- Right half of a hollow lifting arm for a 9 kg monitor. A left half meets it at the middle plane.
- Datum: root pivot; y along the arm, z up, x from the middle plane.
- Pivots: 12 mm shafts at y = 0 and 290. On each turns a knuckle disc of 34.5 mm radius, with its face at x = 21.2.
- Each disc's friction brake ends at x = 24.5 on an 18 mm ring, and takes its torque from a 4 mm pin 24 mm above the pivot.
- Steel rods run 25 mm below the pivots, out to x = 23.2; their ends are 17 mm across.
- Gas spring: 28 mm tube, up to about 1,850 N, on a 10 mm pin at y = 230, z = -4; its eye is 20 mm across and 12 mm thick. With the monitor's pull, the root shaft bears up to 2,650 N, shared by both halves.
- Load screw: M8, upright in the root knuckle at x = 0, 13 mm behind the pivot. It tensions the gas spring, and slackens it before the arm is opened. With the arm on its top stop, a 5 mm key must reach it from above.
- Lift ±30°. The root knuckle has stop faces 35° above and below its neck.
- Behind the monitor a finger must not be trapped.
- A 5 mm lead runs inside. 150 a year.

The arm has to hold spring, rods and lead and still open for service, so it is a shell split down the middle. At 150 a year it is routed from 6061-T6 plate, inside first, with no tooling.

The half is 28 mm deep, with a 4 mm cheek and a 3 mm rim. Round heads of 38 mm radius enclose the discs. Between them the arm is 57 mm high, enough for spring and rods. Half the root shaft's load bears on the cheek: 1,325 N / (12 x 3.5 mm) = 32 MPa.

The rim is also the lift stop. At the root it is open for 65° each side of the neck, which is the 35° of the stop faces plus 30° of travel. At the tip it is open for 88° each way, so a finger has room beside the neck.

A boss carries the spring's pin, in a hole 21 mm deep. Next to it a counterbored M4 screw draws the halves together. Shallow recesses seat the brakes' rings.

The part in CadQuery (millimetres):

```python
"""Arm right half."""

import math
import cadquery as cq

DOWEL_PRESS = 0.03
HEAD_R, ARM_W, ARM_TOP, ARM_EDGE_R = 38, 56, 19, 3
ARM_WALL, ARM_CHEEK = 3, 4
ARM_L = 290
ARM_RANGE = (-30, 30)
ARM_MOUTH = (-88, 88)
LIFT_STOP = 35  # the knuckle's stop faces are radial, at this angle above and below its neck
PIVOT_D = 12
BRAKE_PIN_R = 24
BRAKE_PIN_D = 4
SHIM_D = 18
SHIM_T = 0.5
ARM_PIN = 230
GAS_PIN, PIN_DEPTH, EYE_ROOM, SPRING_BOSS_D, BOSS_D, BOSS_Z, BOSS_WEB_R = 10, 21, 6.3, 18, 13, -4, 4.5
ARM_TIES = (248,)
TIE_SINK = 14
LOAD_SCREW_Y = -13
KEY_NOTCH = (9, 3.5)
GAS_EYE = 20
CLEAR = {3: 3.4, 4: 4.5, 5: 5.5, 6: 6.6, 8: 9}
EDGE_BREAK = 0.4


def sin(angle):
    return math.sin(math.radians(angle))


def cos(angle):
    return math.cos(math.radians(angle))


def arm_side(length, inset=0):
    r, top, neck_r = HEAD_R - inset, ARM_TOP - inset, 14 + inset
    # the neck fillet's centre, and where it touches the head
    z = top + neck_r
    y = math.sqrt((r + neck_r) ** 2 - z**2)
    touch_y, touch_z = y * r / (r + neck_r), z * r / (r + neck_r)
    return (
        cq.Workplane("YZ")
        .moveTo(0, -r)
        .lineTo(length, -r)
        .threePointArc((length + r, 0), (length - touch_y, touch_z))
        .tangentArcPoint((length - y, top), relative=False)
        .lineTo(y, top)
        .tangentArcPoint((touch_y, touch_z), relative=False)
        .threePointArc((-r, 0), (0, -r))
        .close()
    )


def rim_gap(y, start, end):
    """Opens a head's rim between two angles."""
    angles = [start + (end - start) * k / 3 for k in range(4)]
    points = [(0, 0)] + [(2 * HEAD_R * cos(a), 2 * HEAD_R * sin(a)) for a in angles]
    return cq.Workplane("YZ", origin=(0, y, 0)).polyline(points).close()


def boss_pair(pin, tie):
    """The spring pin's boss and the tie's, with a web between them."""
    r1, r2, d = SPRING_BOSS_D / 2, BOSS_D / 2, tie - pin
    # the centres of the web's hollow sides are at (u, v) and (u, -v)
    u = (d**2 + (r1 + BOSS_WEB_R) ** 2 - (r2 + BOSS_WEB_R) ** 2) / (2 * d)
    v = math.sqrt((r1 + BOSS_WEB_R) ** 2 - u**2)
    k1, k2 = r1 / (r1 + BOSS_WEB_R), r2 / (r2 + BOSS_WEB_R)
    y1, z1 = k1 * u, k1 * v
    y2, z2 = d + k2 * (u - d), k2 * v
    return (
        cq.Workplane("YZ", origin=(0, pin, BOSS_Z))
        .moveTo(y1, z1)
        .threePointArc((-r1, 0), (y1, -z1))
        .threePointArc((u, BOSS_WEB_R - v), (y2, -z2))
        .threePointArc((d + r2, 0), (y2, z2))
        .threePointArc((u, v - BOSS_WEB_R), (y1, z1))
        .close()
    )


length = ARM_L
travel = ARM_RANGE
pin = ARM_PIN
ties = ARM_TIES
tip = ARM_MOUTH

inner = ARM_W / 2 - ARM_CHEEK

half = arm_side(length).extrude(ARM_W / 2).faces(">X").edges().fillet(ARM_EDGE_R)

room = (
    arm_side(length, ARM_WALL)
    .extrude(inner)
    .union(rim_gap(0, 180 - LIFT_STOP - travel[1], 180 + LIFT_STOP - travel[0]).extrude(inner))
    .union(rim_gap(length, *tip).extrude(inner))
    .cut(boss_pair(pin, ties[0]).extrude(inner))
)
half = half.cut(room)

# on the top stop, a key reaches the load screw through this notch
notch = (
    cq.Workplane("YZ")
    .center(LOAD_SCREW_Y, HEAD_R)
    .rect(KEY_NOTCH[0], HEAD_R / 2)
    .extrude(KEY_NOTCH[1])
    .rotate((0, 0, 0), (1, 0, 0), -travel[1])
)
half = half.cut(notch)

# the rim's ends and the notch
half = (
    half.edges("|X")
    .filter(
        lambda e: e.Center().y < -1
        or e.Center().y > length + 1
        or e.Length() < KEY_NOTCH[1] + 0.01
    )
    .chamfer(EDGE_BREAK)
)

joint = cq.Workplane("YZ")
floor = cq.Workplane("YZ", origin=(inner, 0, 0))
outside = cq.Workplane("YZ", origin=(ARM_W / 2, 0, 0))
heads = [(0, 0), (length, 0)]

half = (
    half.copyWorkplane(joint)
    .pushPoints([(pin, BOSS_Z)])
    .circle((GAS_EYE + 2) / 2)
    .cutBlind(EYE_ROOM)
    .copyWorkplane(joint)
    .pushPoints([(pin, BOSS_Z)])
    .circle(GAS_PIN / 2)
    .cutBlind(PIN_DEPTH)
    .copyWorkplane(floor)
    .pushPoints(heads)
    .circle(PIVOT_D / 2)
    .cutBlind(ARM_CHEEK)
    .copyWorkplane(floor)
    .pushPoints(heads)
    .circle((SHIM_D + 0.4) / 2)
    .cutBlind(SHIM_T)
    .copyWorkplane(floor)
    .pushPoints([(y, BRAKE_PIN_R) for y, _ in heads])
    .circle((BRAKE_PIN_D - DOWEL_PRESS) / 2)
    .cutBlind(ARM_CHEEK)
    .copyWorkplane(outside)
    .pushPoints([(y, BOSS_Z) for y in ties])
    .cboreHole(CLEAR[4], 8, TIE_SINK, ARM_W / 2)
)

result = half
```
